Needed, one a year: the fixed pin for the second bearing of a lifting arm, opposite the servo that drives it. It seats on a flat sheet wall, from which an M3 threaded standoff, 4.2 mm across, stands out 3.5 mm. The arm's bearing has a 7.91 mm bore and lies between 7.7 and 10.5 mm from the wall. The standoff may be up to 0.2 mm off the servo's axis, and the pin must not force the two out of line. It goes in from outside when the arm is already in place, and then holds the arm both ways along the axis. Load across the pin is about 16 N.

The pin must find its own place, so it is a loose sleeve over the standoff that an M3 screw clamps to the wall. The bore is 3.6 mm round the screw and 4.8 mm round the standoff, which lets it shift 0.3 mm each way. The bearing centres it, and then the screw is tightened.

It runs at 7.86 mm, 0.05 under the bearing. An 11 mm head stops the arm outward. Inward, a 6 mm clip snaps into a groove once the pin is through, so nothing has to pass the bearing but the plain shank. Head and clip each leave 0.3 mm of float.

The groove starts 6.7 mm from the wall, beyond the 4.5 mm deep recess, so 1.2 mm of metal stays under it. Turned from 7075-T6 in one chucking.

The model, in build123d:

```python
"""Idler stub."""

from functools import cache
from build123d import *

SERVO_BASE_Y = 15
SHEET = 1.5
MOUNT_GAP = 0.5
MOUNT_BACK_Y = SERVO_BASE_Y + MOUNT_GAP
STANDOFF_D = 4.2
BRACKET_Y = 26.5
BUSH_BORE = 8
BUSH_L = 1.8
BUSH_FLANGE_T = 1
STUB_PLAY, STUB_HEAD_D, STUB_HEAD_T, STUB_FLOAT = 0.14, 11, 1, 0.3  # the bush's bore closes to a running fit as it is pressed in
STUB_Y = MOUNT_BACK_Y + SHEET
STUB_L = BRACKET_Y + BUSH_FLANGE_T + STUB_FLOAT - STUB_Y
STUB_SHIFT, STUB_RECESS_L = 0.3, 4.5  # the stub can shift so far each way, and finds the servo's axis before it is tightened
STUB_BORE, STUB_RECESS_D = 3 + 2 * STUB_SHIFT, STANDOFF_D + 2 * STUB_SHIFT
CLIP_GROOVE_D = 6
CLIP_GROOVE_W = 0.75
CLIP_T = 0.7
CLIP_AT = BRACKET_Y - BUSH_L - STUB_FLOAT - CLIP_T - STUB_Y
EDGE = 0.3
BOTTOM = (Align.CENTER, Align.CENTER, Align.MIN)


@cache
def make_idler_stub():
    """A sleeve over the standoff, which seats on the sheet wall at z = 0. Its head and its clip take the arm's thrust."""
    with BuildPart() as stub:
        Cylinder((BUSH_BORE - STUB_PLAY) / 2, STUB_L, align=BOTTOM)
        chamfer(stub.edges().sort_by(Axis.Z)[0], EDGE)
        with Locations((0, 0, STUB_L)):
            Cylinder(STUB_HEAD_D / 2, STUB_HEAD_T, align=BOTTOM)
        with Locations((0, 0, CLIP_AT)):
            Cylinder(BUSH_BORE / 2, CLIP_GROOVE_W, align=BOTTOM, mode=Mode.SUBTRACT)
            Cylinder(CLIP_GROOVE_D / 2, CLIP_GROOVE_W, align=BOTTOM)
        Hole(STUB_BORE / 2)
        Cylinder(STUB_RECESS_D / 2, STUB_RECESS_L, align=BOTTOM, mode=Mode.SUBTRACT)
    return stub.part


result = make_idler_stub()
```
